A clinic robot stands on four removable legs. This piece is the base's half of each leg joint; 240 are needed a year.
- It closes the end of a welded steel base between heights 82 and 162 mm above the floor, 90 mm wide. The base's deck is 8 mm thick with its top at 162, and meets it at right angles; 3 mm skirts meet its sides.
- The leg's mating plate has four M8 threads, 28 mm either side of the centre line, at heights 96 and 140.
- Worst load: the machine rocks on two castors, and one leg takes 860 N upward, 520 mm out from the joint and 170 mm to one side.
- A 6 mm cable passes through one of the four joints, on the centre line at height 122.
- The legs must come off with hand tools.

The joint has to take 860 N x 0.52 m = 447 N m of bending. That pulls on the two lower bolts, with the top edge as the fulcrum 66 mm above them: 447 / (0.066 x 2) = 3.4 kN each. The 170 mm to one side adds 146 N m of twist, about 1 kN across each bolt, and an M8 takes both.

A flat plate is enough. I laser-cut it from 8 mm S235, 90 x 80, and weld it to the deck and skirts. The four bolt holes are 9 mm, plain, so the screws go in from inside the base and pull the leg's threaded plate up against this one. The upper pair sits at 140, which leaves 7.5 mm between a 13 mm screw head and the underside of the deck.

The cable hole is 24 mm across and fits between the bolts. Only one joint needs it, but I cut it in all four, so that there is one part and no wrong place to weld it.

The part in CadQuery (millimetres):

```python
"""Base root, drawn lying flat: x runs across the joint from its centre line, y is the height above the floor (z in the names below), and the leg's plate meets the face at z = 8."""

import cadquery as cq

SKIRT_Z = 82
DECK_Z = 162
PLATE_T = 8
LEG_W = 90
ROOT_BOLTS = [(y, z) for y in (-28, 28) for z in (96, 140)]
ROOT_WAY_D, ROOT_WAY_Z = 24, 122  # cable way
METRIC = {3: (0.5, 3.4, 5.5, 5.7, 2.5), 4: (0.7, 4.5, 7, 7.6, 3), 5: (0.8, 5.5, 8.5, 9.5, 4), 6: (1, 6.6, 10, 10.5, 5), 8: (1.25, 9, 13, 14, 6), 10: (1.5, 11, 16, 17.5, 8), 12: (1.75, 13.5, 18, 21, 10)}
CLEAR = {d: row[1] for d, row in METRIC.items()}

width = LEG_W
bolt_hole = CLEAR[8]

plate = (
    cq.Workplane("XY")
    .center(0, (SKIRT_Z + DECK_Z) / 2)
    .rect(width, DECK_Z - SKIRT_Z)
    .extrude(PLATE_T)
    .faces(">Z")
    .workplane(origin=(0, 0, PLATE_T))
    .pushPoints(ROOT_BOLTS)
    .hole(bolt_hole)
    .faces(">Z")
    .workplane(origin=(0, 0, PLATE_T))
    .pushPoints([(0, ROOT_WAY_Z)])
    .hole(ROOT_WAY_D)
)

result = plate
```
